Wanted: the part that holds the front bearing of a servo motor in its shield, so that the bearing locates the rotor lengthwise. It sits inside the motor, behind the bearing.

- Datum: the rear face of the bearing's outer ring, which is 80 mm in diameter.
- That face stands 0.15 mm proud of the hub round it.
- Four M5 screws, 50 mm long, come through the shield from the front on a 90 mm circle. They reach 7 mm past the datum, and no tool can reach behind.
- The shaft behind the bearing is 44 mm in diameter and turns at 2,000 rpm.
- The end turns of the stator winding surround the part; they are 112.4 mm across inside and must not be touched.
- The bearing's inner ring and seal must not be touched.
- With the motor stood shaft up, the rotor's 12 kg can rest on the part.
- 1,500 a year.

Nuts cannot be held behind this part, so it carries the threads itself: four M5 holes tapped through 7 mm, which is 1.4 diameters and uses the screws to their ends. The threads are loaded mainly by the screws' own pull, about 3 kN each when tightened to 3 N m; the rotor's 120 N is small beside it. In aluminium 6061-T6 such a thread strips only at about 14 kN, so that is enough, and a round plate is turned quickly from bar.

The outside is 106 mm, which leaves 5.5 mm of metal beyond each thread and 3.2 mm of air to the winding. On the front face a recess 72 mm across and 1 mm deep clears the seal and the inner ring. Only the outermost 4 mm of the bearing is pressed. As the bearing stands 0.15 mm proud, the plate bears on it and not on the hub, so the screws really clamp the ring.

The bore is 45 mm, 0.5 mm clear of the shaft all round. The cap has to be threaded onto the shaft before the bearing.

CAD program (build123d, mm):

```python
"""Large bearing cap."""

import math
from types import SimpleNamespace as Sizes
from build123d import *

LEAD_IN = 0.5
PITCH = {3: 0.5, 4: 0.7, 5: 0.8, 6: 1, 8: 1.25, 10: 1.5, 12: 1.75}
BEARING = {3205: (25, 52, 20.6), 6000: (10, 26, 8), 6201: (12, 32, 10), 6204: (20, 47, 14), 6206: (30, 62, 16), 6307: (35, 80, 21), 6803: (17, 26, 5), 32005: (25, 47, 15)}
LARGE = Sizes(
    name="Large", at=(0, 0, 95), side=190, corner=32,
    flange_t=10, flange_r=18, spigot=180, spigot_h=4, bolt_circle=215, bolt_hole=14, bolt_seat=26,  # IEC 60072 flange FF215, for M12
    shaft=32, shaft_l=58, centre_thread=12,  # IEC 60072 shaft end, DIN 332 centre
    plate_z=59, nut_z=63, housing_z=72, shield_z=258, cover_z=350, end_z=372,
    recess=172, floor_z=26, hub=70, hub_z=1, seal=(47, 7), ribs=16, rib=3.5, rib_z=3, neck=186, neck_rib=5, neck_blend=6,
    cap_circle=90, cap_angle=45, cap_screw=(5, 50), cap_seat=9, boss=14, plate_at=(116, 36),
    tie=8, tie_at=(76, 76), tie_l=220, cover_screw=(8, 30), pad=(85, 85, 98),
    # inside
    wall=7, web=8, skim=0.5, register=8, register_wall=6, dowel=(4, 12), earth_screw=(6, 14), void=(5.5, 7), roof=5,
    front_bearing=6307, front_z=31, abutment=4, cap=106, cap_t=7, rear_bearing=6206, rear_z=3, tacho_z=38, windows=[(0, 63, 20)], earth_at=(45, 45), earth_pad=4, earth_turn=45,
    stator=170, shrink=0.25, bore=110, stack_z=82, stack=140, slots=36, slot=(3, 5.2, 17), end_turn=32, gap=1, band=0.5, magnet=4.5, segments=4,
    shoulder=44, seat=45, tight=0.06, collar=52, lead=4, ptc=115, stator_pin=(6, 12), spring=(0.5, 4, 3), grommet=(1.5, 2))


def polar(r, angle):
    return r * math.cos(math.radians(angle)), r * math.sin(math.radians(angle))


def circle_of(d, count, start=0):
    return [polar(d / 2, start + 360 * k / count) for k in range(count)]


def rounded(points, plane=Plane.XY):
    """A face through (x, y) or (x, y, corner radius)."""
    with BuildSketch(plane) as sketch:
        with BuildLine():
            for (a, m, b), (following, _, _) in zip(bends := corner_arcs(points), bends[1:] + bends[:1]):
                if m:
                    ThreePointArc(a, m, b)
                if math.dist(b, following) > 1e-6:
                    Line(b, following)
        make_face()
    return sketch.sketch


def corner_arcs(points):
    """Start, middle and end of each corner's arc; a sharp corner has no middle."""
    arcs = []
    for before, p, after in zip(points[-1:] + points[:-1], points, points[1:] + points[:1]):
        if len(p) < 3 or not p[2]:
            arcs.append((p[:2], None, p[:2]))
            continue
        c = Vector(p[:2])
        u, v = (Vector(before[:2]) - c).normalized(), (Vector(after[:2]) - c).normalized()
        half = math.radians(u.get_angle(v)) / 2
        three = c + u * (p[2] / math.tan(half)), c + (u + v).normalized() * (p[2] / math.sin(half) - p[2]), c + v * (p[2] / math.tan(half))
        arcs.append(tuple((q.X, q.Y) for q in three))
    return arcs


def section(points):
    """Half a section through the axis, as (r, z)."""
    return rounded(points, Plane.XZ)


def hole(at, way, d, depth, **kind):
    """A machined hole. kind: through, tap (with pitch), ream, flat, cbore (d, depth), csk (d) with its cone, and jig if it is drilled in one."""
    h = Sizes(**{**dict(at=tuple(at), way=tuple(way), d=d, depth=depth, through=False, tap=False, ream=False, flat=False, cbore=None, csk=None, cone=90, jig=False, pitch=PITCH.get(d)), **kind})
    h.drill = round(d - h.pitch, 1) if h.tap else round(d - 0.2, 1) if h.ream else d
    h.drilled = depth + (0 if h.through else 2 * h.pitch if h.tap else 1 if h.ream and not h.jig else 0)
    h.point = 118 if h.jig else 140
    return h


def hole_section(h):
    r, tip = h.d / 2, 0 if h.flat or h.through else h.drill / 2 * math.tan(math.radians(90 - h.point / 2))
    if h.cbore:
        mouth = [(h.cbore[0] / 2, -1), (h.cbore[0] / 2, h.cbore[1]), (r, h.cbore[1])]
    elif h.csk:
        mouth = [(h.csk / 2, -0.01), (h.csk / 2, 0), (r, (h.csk / 2 - r) / math.tan(math.radians(h.cone / 2)))]
    else:
        mouth = [(r, -0.01)]
    end = [(r, h.depth)] + ([(h.drill / 2, h.depth), (h.drill / 2, h.drilled)] if h.drilled > h.depth else [])
    return section([(0, mouth[0][1]), *mouth, *end, (0, h.drilled + tip)])


def bores(holes):
    """The solids that a list of holes takes out."""
    return [Plane(h.at, z_dir=h.way) * Solid.revolve(hole_section(h).face(), 360, Axis.Z) for h in holes]


REAR = (0, 0, 1)


def cap_paths(f):
    """The cap that clamps the front bearing's outer ring."""
    outer = BEARING[f.front_bearing][1]
    return Sizes(outside=[(f.cap / 2 - LEAD_IN, 0), (f.cap / 2, LEAD_IN), (f.cap / 2, f.cap_t - LEAD_IN), (f.cap / 2 - LEAD_IN, f.cap_t)],
                 bore=[(outer / 2 - f.abutment, 0), (outer / 2 - f.abutment, 1), (f.shoulder / 2 + 0.5, 1), (f.shoulder / 2 + 0.5, f.cap_t)])


def cap_holes(f):
    return [hole((x, y, 0), REAR, f.cap_screw[0], f.cap_t, tap=True, through=True) for x, y in circle_of(f.cap_circle, 4, f.cap_angle)]


f = LARGE

paths = cap_paths(f)
with BuildPart() as cap:
    revolve(section(paths.outside + paths.bore[::-1]), Axis.Z)
    add(bores(cap_holes(f)), mode=Mode.SUBTRACT)

result = cap.part
```
